Two upright plates form the boom of a small motorised crane. This one carries the gear motor on its inner face. Positions are (y, z) in mm: y back from the deck's front edge, z up from the table.

- Deck: 2.5 thick, top at z 24. Its openings are 2.7 wide: one from y 22.9 to 40.1, and two 3 long, centred on y 18.4 and 44.6.
- Tip shaft: 2 mm, at (−72, 219).
- Two cross-pieces: tenons 2.5 x 8 with a 2.2 slot in the end, square to a line falling rearward at 60° from the tip shaft, 24 and 112 along it.
- Gear motor: 4 mm shaft at (52.5, 51.5), screw ear at (48.2, 40.8), 2.8 pip at (41.9, 59.0). Its motor passes outward behind y 62.6.

A caught hook pulls 17 N down at the tip of each plate. Pupils push the plate into the deck by hand. 3,000 a year, for dry rooms.

Seventeen newtons at the tip bends the boom and levers its foot out of the deck. The plate is 2.5 mm MDF, laser cut, and tapers from about 27 mm at the root to 16 mm at the tip. At the root the stress is 16.7 x 88 / 297 = 5 MPa.

The foot does three jobs. A 17 mm tongue, 10 mm long, enters the deck first and locates the plate. Two fingers, freed by slits, bend about 0.4 mm and snap under the deck to hold it during building. A 1.9 mm hole in the tongue takes a pressed 2 mm pin against the deck's underside. With the toe at y 1 and the pin at y 35, it holds 16.7 x 73 / 34 = 36 N.

The tip shaft is pressed into 1.9 mm. The mortises open to 3.1 mm for 2.9 mm screws. The motor's shaft gets a 4.6 mm clearance hole, and its pip and screw get 3 mm. A third 3 mm hole, at (56.8, 62.2), has no mate on this motor and stays empty. The heel stops at y 62.5, just clear of the motor.

The model, in build123d:

```python
"""Near plate, lying on its inner face: x is the brief's y reversed, and y is the brief's z."""

from math import acos, atan2, cos, degrees, hypot, radians, sin
from build123d import *

T = 2.5
MORTISE_PLAY = 0.2
MORTISE_W = T + MORTISE_PLAY
LEAD_IN = 0.5
TENON_W = 8
SCREW_HOLE_D = 3.1  # widens the mortise under the screw's head
SHAFT_D, PRESS_D = 2, 1.9
SKIRT_H = 21.5
DECK_TOP = SKIRT_H + T
BOOM_ANGLE = 60
TIP_Y, TIP_Z, TIP_R = -72, 219, 8
TOE_Y, KNEE_Z = 1, 67
NECK_Y, HEEL_TOP = 31, 68.5
HEEL_Y, HEEL_R, HEEL_LOW = 62.5, 11, 38.5
ANKLE_Y, ANKLE_Z = 53.5, 28
UPPER_BRACE_AT, LOWER_BRACE_AT = 24, 112  # down the boom from the tip shaft
WINCH_Y, WINCH_Z = 52.5, 51.5
OUTPUT_HOLE_D, MOUNT_HOLE_D = 4.6, 3
MOUNT_R, MOUNT_ANGLE = 11.5, 248
PIP_R, PIP_ANGLE = 13, 145
FOOT_Y, FOOT_L = 31.5, 29
FINGER_W, FINGER_TIP_W = 2.3, 1.5
SLIT_W, SLIT_ROOT_W, SLIT_TOP = 1, 0.6, 37.5
BARB = 0.5
BARB_L = 3
CATCH_PLAY = 0.3
TONGUE_W, TONGUE_L, TONGUE_LEAD_IN = 17, 10, 1  # it enters the deck before the fingers
FOOT_PIN_Y, FOOT_PIN_Z = 35, SKIRT_H - SHAFT_D / 2  # the pin lies against the deck's underside


def polar(r, angle, about=(0, 0)):
    return about[0] + r * cos(radians(angle)), about[1] + r * sin(radians(angle))


def on_boom(distance):
    """(y, z) of the boom's centre line, so far below the tip shaft."""
    return polar(distance, -BOOM_ANGLE, (TIP_Y, TIP_Z))


def tangent(point, centre, r, side):
    """Where a line from the point touches the circle."""
    dx, dy = point[0] - centre[0], point[1] - centre[1]
    return polar(r, degrees(atan2(dy, dx) + side * acos(r / hypot(dx, dy))), centre)


def tenon(width, length, lead_in=LEAD_IN):
    """Points along +x from a shoulder on the y axis."""
    with BuildSketch() as sketch:
        Rectangle(length, width, align=(Align.MIN, Align.CENTER))
        chamfer(sketch.vertices().group_by(Axis.X)[-1], lead_in)
    return sketch.sketch


def mortise(width, screwed=False):
    """For a tenon of that width along y."""
    with BuildSketch() as sketch:
        Rectangle(MORTISE_W, width + MORTISE_PLAY)
        if screwed:
            Circle(SCREW_HOLE_D / 2)
    return sketch.sketch


def finger():
    """The rear finger's end and its barb, as (y from the foot's middle, z)."""
    outer, catch_z = FOOT_L / 2, SKIRT_H - CATCH_PLAY
    with BuildSketch() as sketch:
        Polygon((outer - FINGER_W, DECK_TOP), (outer - FINGER_W, catch_z - BARB_L), (outer - LEAD_IN, catch_z - BARB_L),
                (outer + BARB, catch_z - LEAD_IN), (outer + BARB, catch_z), (outer, catch_z), (outer, DECK_TOP), align=None)
    return sketch.sketch


def finger_slits():
    """The round-ended slits on both sides of the rear finger; the inner one widens as the finger tapers."""
    outer, catch_z = FOOT_L / 2, SKIRT_H - CATCH_PLAY
    root, tip = outer - FINGER_W, outer - FINGER_TIP_W
    with BuildSketch() as sketch:
        Polygon((root, SLIT_TOP), (root - SLIT_ROOT_W, SLIT_TOP), (root - SLIT_ROOT_W, catch_z - BARB_L), (tip, catch_z - BARB_L), (tip, catch_z), align=None)
        with Locations((root - SLIT_ROOT_W / 2, SLIT_TOP)):
            Circle(SLIT_ROOT_W / 2)
        with Locations((outer + SLIT_W / 2, SLIT_TOP)):
            Rectangle(SLIT_W, SLIT_TOP - DECK_TOP, align=(Align.CENTER, Align.MAX))
            Circle(SLIT_W / 2)
    return sketch.sketch


def foot():
    """The tongue, the fingers and the slits, as (y from the foot's middle, z)."""
    with BuildSketch() as below_deck:
        add(finger())
        mirror(about=Plane.YZ)
        with Locations((0, DECK_TOP)):
            add(tenon(TONGUE_W, TONGUE_L, TONGUE_LEAD_IN), rotation=-90)
    with BuildSketch() as slits:
        add(finger_slits())
        mirror(about=Plane.YZ)
    return below_deck.sketch, slits.sketch


def boom_outline(winch_hole_d):
    """A boom plate as (y, z), seen from the far side."""
    tip, knee, neck, winch = (TIP_Y, TIP_Z), (TOE_Y, KNEE_Z), (NECK_Y, HEEL_TOP), (WINCH_Y, WINCH_Z)
    below_deck, slits = foot()
    front, rear = tangent(knee, tip, TIP_R, -1), tangent(neck, tip, TIP_R, 1)
    with BuildSketch() as sketch:
        with BuildLine():
            Polyline(front, knee, (TOE_Y, DECK_TOP), (ANKLE_Y, DECK_TOP), (ANKLE_Y, ANKLE_Z), (HEEL_Y, HEEL_LOW), (HEEL_Y, HEEL_TOP), neck, rear)
            ThreePointArc(rear, polar(TIP_R, 180 - BOOM_ANGLE, tip), front)
        make_face()
        fillet(sketch.vertices().group_by(Axis.X)[-1].sort_by(Axis.Y)[-1], HEEL_R)
        with Locations((FOOT_Y, 0)):
            add(below_deck)
            add(slits, mode=Mode.SUBTRACT)
        with Locations(on_boom(UPPER_BRACE_AT), on_boom(LOWER_BRACE_AT)):
            add(mortise(TENON_W, screwed=True), rotation=-BOOM_ANGLE, mode=Mode.SUBTRACT)
        with Locations(tip, (FOOT_PIN_Y, FOOT_PIN_Z)):
            Circle(PRESS_D / 2, mode=Mode.SUBTRACT)
        with Locations(winch):
            Circle(winch_hole_d / 2, mode=Mode.SUBTRACT)
            with PolarLocations(MOUNT_R, 2, MOUNT_ANGLE):
                Circle(MOUNT_HOLE_D / 2, mode=Mode.SUBTRACT)
            with Locations(polar(PIP_R, PIP_ANGLE)):
                Circle(MOUNT_HOLE_D / 2, mode=Mode.SUBTRACT)
    return sketch.sketch


with BuildPart() as part:
    extrude(mirror(boom_outline(OUTPUT_HOLE_D), Plane.YZ, mode=Mode.PRIVATE), T, dir=(0, 0, 1))

result = part.part
```
